A slipping clutch in a toy's gearbox presses a gear against a pinion with face teeth. This shaft carries both and holds the spring.

Datum: the gear's face on which the spring bears; + toward the pinion; mm.

- Spring: fitted from -7.5 to 0, inside diameter 4.0, outside 5.4, 12.6 N. The gear backs off 0.8 when it slips, which raises this to about 17 N.
- Gear: bore 2.1, from -2 to 3, turns and slides on the shaft.
- Pinion: bore 1.95 from 6.4 to 12.2, fixed to the shaft.
- Bearings in the plastic case: bore 2.1, from -10.7 to -8.6 and from 12.4 to 16.9.
- The spring sits in a round cup, 6.1 wide at its floor, which is at -8.6.
- Side loads from the teeth: 32 N at 9.5 on the pinion, 11 N at 1.5 on the gear.
- The spring's force should not rub on the plastic case.
- Greased, indoors; 200,000 a year.

If the spring pushed on the case, it would rub there whenever the clutch turned. So the shaft has its own collar. The force runs from collar through spring, gear and pinion back into the shaft, and the case carries none of it.

The collar is 5 mm across and 0.8 mm thick. That supports most of the spring's wire, which lies between 4.0 and 5.4 mm, and leaves about 0.5 mm to the cup all round. It ends 0.3 mm short of the cup's floor.

The shank is 2 mm, a 0.05 mm press in the pinion and a free fit elsewhere. The press must also carry the spring's 12.6 N all the time, and 17 N in a slip. A smooth press in a greased nylon pinion can slacken with time and let the pinion creep along the 0.2 mm to the case and rub there. So the shank has a rolled diamond knurl from 6.6 to 8.4, 2.05 mm across, over which the gear's 2.1 mm bore still passes. The program draws it as a plain band over its crests. If only half of its 2.05 x 3.14 x 1.8 = 11.6 mm² grips, 17 N shears the nylon at about 3 N/mm², which it stands for years. Between the bearings' centres, 32 N bends it by 32 x 19.2 x 5.1 / 24.3 = 130 N mm. The gear's load adds 26 N mm at most, which makes about 200 N/mm², or 210 in the knurl's roots, which are about 1.95 mm across. Cold-worked C10C should stand that.

Cold heading forms the collar from the wire. Turning it would cut 5 mm bar down to 2 mm over almost the whole 27.2 mm. Both ends have 0.2 mm chamfers to enter the bores.

The part in CadQuery (millimetres):

```python
"""Clutch shaft, along z. The brief's datum is at z = -6.7, and + is the same way."""

import cadquery as cq

PIN_D = 2
CLUTCH_GEAR_X = (-6.7, -3.7)
SPRING_L = 7.5
CLUTCH_SHAFT_X = (-17.2, 10)
COLLAR_D = 5
COLLAR_T = 0.8
KNURL_D, KNURL_X = 2.05, (-0.1, 1.7)  # rolled diamond knurl in the pinion's bore, drawn as a plain band over its crests


def shaft_profile(start, end, collar, knurl):
    r = PIN_D / 2
    bulge = [(r, collar - COLLAR_T), (COLLAR_D / 2, collar - COLLAR_T), (COLLAR_D / 2, collar), (r, collar)]
    band = [(r, knurl[0]), (KNURL_D / 2, knurl[0]), (KNURL_D / 2, knurl[1]), (r, knurl[1])]
    return [(0, start), (r - 0.2, start), (r, start + 0.2), *bulge, *band, (r, end - 0.2), (r - 0.2, end), (0, end)]


CLUTCH_SHAFT_PROFILE = shaft_profile(*CLUTCH_SHAFT_X, CLUTCH_GEAR_X[0] - SPRING_L, KNURL_X)


def make_clutch_shaft():
    return cq.Workplane("XZ").polyline(CLUTCH_SHAFT_PROFILE).close().revolve(360, (0, 0), (0, 1))


result = make_clutch_shaft()
```
